Children switch a robot on with this key, and some will press far harder than the switch behind it needs. The shell's outer face is the datum: the key works in a round hole, 9.6 mm wide outside and 9.5 inside, through a wall 2.5 thick, and must neither fall out nor stand proud. Behind it, on the same axis, the 3.5 mm plunger of a tactile switch ends 6.6 deep and moves 0.25 under 3.2 N. There is 18 mm of free width behind the wall, and 20,000 keys are needed a year.

A rigid key would pass a hard push straight to the switch. This one is moulded in soft TPE, so its stem and roof give way, which softens a knock and lets a broad fingertip come to rest on the shell. It doesn't lessen a steady push by a small finger or a pencil, which can follow the key into its hole: of 50 N on the key, all 50 reach the switch, which needs 3.2. No stop takes the rest, so the switch must be bought with a rating of at least 50 N on its plunger. The head is 9 mm across, which leaves about 0.3 round it, and lies flush with the shell; its outer edge is rounded to 0.5.

A flange 12 across and 1 thick lies behind the wall and keeps the key in. The key goes in from inside before the housing is closed, and needs no fastening. The head is hollowed to 6.4 mm, which leaves a roof 1.5 thick, and from its middle a 3.5 mm stem reaches 6.2 deep. That is 0.4 short of the plunger, so tolerances can't hold the switch down. A press then moves the key by 0.4 + 0.25 = 0.65 mm. Gate and parting line lie on the flange, out of sight.

The part in CadQuery (millimetres):

```python
"""Power key."""

import math
import cadquery as cq

DRAFT = 1
SHELL_WALL = 2.5
KEY_D = 9
KEY_PLAY = 0.4
MAIN_T = 1.6
MAIN_DEPTH = 13.2
SWITCH_H = 5
PLUNGER_D = 3.5


def slope(length, angle=DRAFT):
    return abs(length) * math.tan(math.radians(angle))


# Z = 0 on the shell's outer face, and Z points out of the shell. The flange keeps the key in, and the soft stem cushions knocks on the switch
key_r = KEY_D / 2
flange_r = (KEY_D + 3) / 2
bore_r = (KEY_D - 2.6) / 2
stem_r = PLUNGER_D / 2
mouth = -SHELL_WALL - 1
floor = -1.5
tip = SWITCH_H + MAIN_T - MAIN_DEPTH + KEY_PLAY

key = (
    cq.Workplane("XZ")
    .moveTo(0, 0)
    .lineTo(key_r - 0.5, 0)
    .tangentArcPoint((key_r, -0.5), relative=False)
    .lineTo(key_r, -SHELL_WALL)
    .lineTo(flange_r, -SHELL_WALL)
    .lineTo(flange_r, mouth)
    .lineTo(bore_r + slope(floor - mouth), mouth)
    .lineTo(bore_r, floor)
    .lineTo(stem_r + slope(tip - floor), floor)
    .lineTo(stem_r, tip)
    .lineTo(0, tip)
    .close()
    .revolve(360, (0, 0), (0, 1))
)

result = key
```
